- A child presses this button in a toy robot's chest; it passes the stroke to a switch on the circuit board behind.
- Datum: the switch's axis, at the chest shell's inner stop face; x across, y up, z outward.
- Opening in the shell: corners (±4.5, −10), (±6.5, −5), (±7, 9), plus 0.3 mm all round; it narrows outward by 0.7° a side. The stop face round it is about 1.2 mm wide.
- The chest's outer surface lies at z = 2.7 at the opening's foot and 6.9 at its top.
- Switch: plunger 3.5 mm across, free end at z = −7.4, travel 1.3 mm, 1.6 N, returns by itself. Its 6 × 6 mm body reaches z = −8.9.
- The button must not rattle, must stay proud when pressed, and must not fall out.
- 100,000 a year, fitted from inside.

The switch brings its own spring, so the button is a single ABS moulding with no return part.

A flange 1.2 mm thick reaches 1.3 mm beyond the outline and rests on the stop face, which keeps the button in. The face stands at z = 9.5. That is 2.6 mm above the chest at the top of the opening, so it is still proud after a 1 mm stroke. Its edge is rounded by 1.2 mm for the finger.

A central stem, 3.8 mm at its tip, ends at z = −7.7. It therefore holds the plunger in by 0.3 mm at rest, which takes up the rattle and leaves 1 mm of the 1.3 mm travel.

The body is hollowed to walls of about 1.4 mm and a 1.6 mm roof, so that the visible face can sink only over the stem. Its sides taper by 1° outward. They leave the mould freely, and the gap in the opening stays near 0.3 mm.

CAD program (build123d, mm):

```python
"""Power button.

Z = 0 is the flange's inner face, 1.2 mm inside the stop face. The places in the constants count
from the torso's origin, where the stop face lies at Z = 38 and the switch's axis at Y = 55.
"""

import math
from functools import cache
from build123d import *

RIB_DRAFT = 0.7


def tan(degrees):
    return math.tan(math.radians(degrees))


def flipped(points):
    return [(-p[0], *p[1:]) for p in reversed(points)]


def both(points):
    """The points and their mirror images across X = 0, in order round an outline."""
    return list(points) + [p for p in flipped(points) if p[0]]


def beside(path, by, closed):
    """The line that runs by to the right of path, with mitred corners."""
    count, line = len(path), []
    for k, p in enumerate(path):
        legs = [(path[j % count], path[(j + 1) % count]) for j in (k - 1, k) if closed or 0 <= j < count - 1]
        normals = [((b[1] - a[1]) / math.dist(a, b), (a[0] - b[0]) / math.dist(a, b)) for a, b in legs]
        (ux, uy), (vx, vy) = normals[0], normals[-1]
        reach = by / (1 + ux * vx + uy * vy)
        line.append((p[0] + (ux + vx) * reach, p[1] + (uy + vy) * reach))
    return line


def grown(outline, by):
    area = sum(a[0] * b[1] - a[1] * b[0] for a, b in zip(outline, outline[1:] + outline[:1]))
    return beside(outline if area > 0 else outline[::-1], by, True)


def solid_of(polygons):
    solid = Solid(Shell([Face(Wire.make_polygon(p)) for p in polygons]))
    return solid.fix()


def pad(outline, start, end, draft=0.0):
    """The outline extruded from Z = start to Z = end; draft narrows it on the way, and a negative one widens it."""
    near = [(*p, start) for p in grown(outline, 0)]
    far = [(*p, end) for p in grown(outline, -abs(end - start) * tan(draft))]
    return solid_of([near, far, *([near[k - 1], near[k], far[k], far[k - 1]] for k in range(len(near)))])


def turned(profile, at=(0, 0)):
    """The profile (radius, Z) revolved about the upright through at."""
    return Pos(*at) * Solid.revolve(Face(Wire.make_polygon([(r, 0, z) for r, z in profile])), 360, Axis.Z)


def peg(at, d, start, end, draft=0.0):
    """A round pin of diameter d at Z = start, drafted like a pad."""
    return turned([(0, start), (d / 2, start), (d / 2 - abs(end - start) * tan(draft), end), (0, end)], at)


def cut(*tools):
    add(list(tools), mode=Mode.SUBTRACT)


def hollow(room, *standing):
    """Hollows a shell, and leaves its bosses and ribs standing in the room."""
    bodies = room if isinstance(room, list) else [room]
    cut(*(Part() + bodies - list(standing) if standing else Part() + bodies).solids())


BUTTON, BUTTON_Y, BUTTON_STOP, BUTTON_FACE = both([(4.5, 45), (6.5, 50), (7, 64)]), 55, 38, 47.5
BOARD_Z = 25.6
SWITCH_HIGH = 4.7


@cache
def power_button_skin():
    with BuildPart() as skin:
        outline = [(x, y - BUTTON_Y) for x, y in BUTTON]
        add(pad(grown(outline, 1.3), 0, 1.2))
        add(pad(outline, 1.2, BUTTON_FACE - BUTTON_STOP + 1.2, 1))
        fillet(skin.edges().group_by(Axis.Z)[-1], 1.2)
    return skin.part


with BuildPart() as button:
    add(power_button_skin())
    room = pad(grown([(x, y - BUTTON_Y) for x, y in BUTTON], -1.4), -1, BUTTON_FACE - BUTTON_STOP - 0.4, 1)
    hollow(room.fillet(0.8, room.edges() - room.edges().group_by(Axis.Z)[0]))
    add(peg((0, 0), 3.8, BOARD_Z + SWITCH_HIGH - BUTTON_STOP + 1.2, BUTTON_FACE - BUTTON_STOP, -RIB_DRAFT))

result = button.part
```
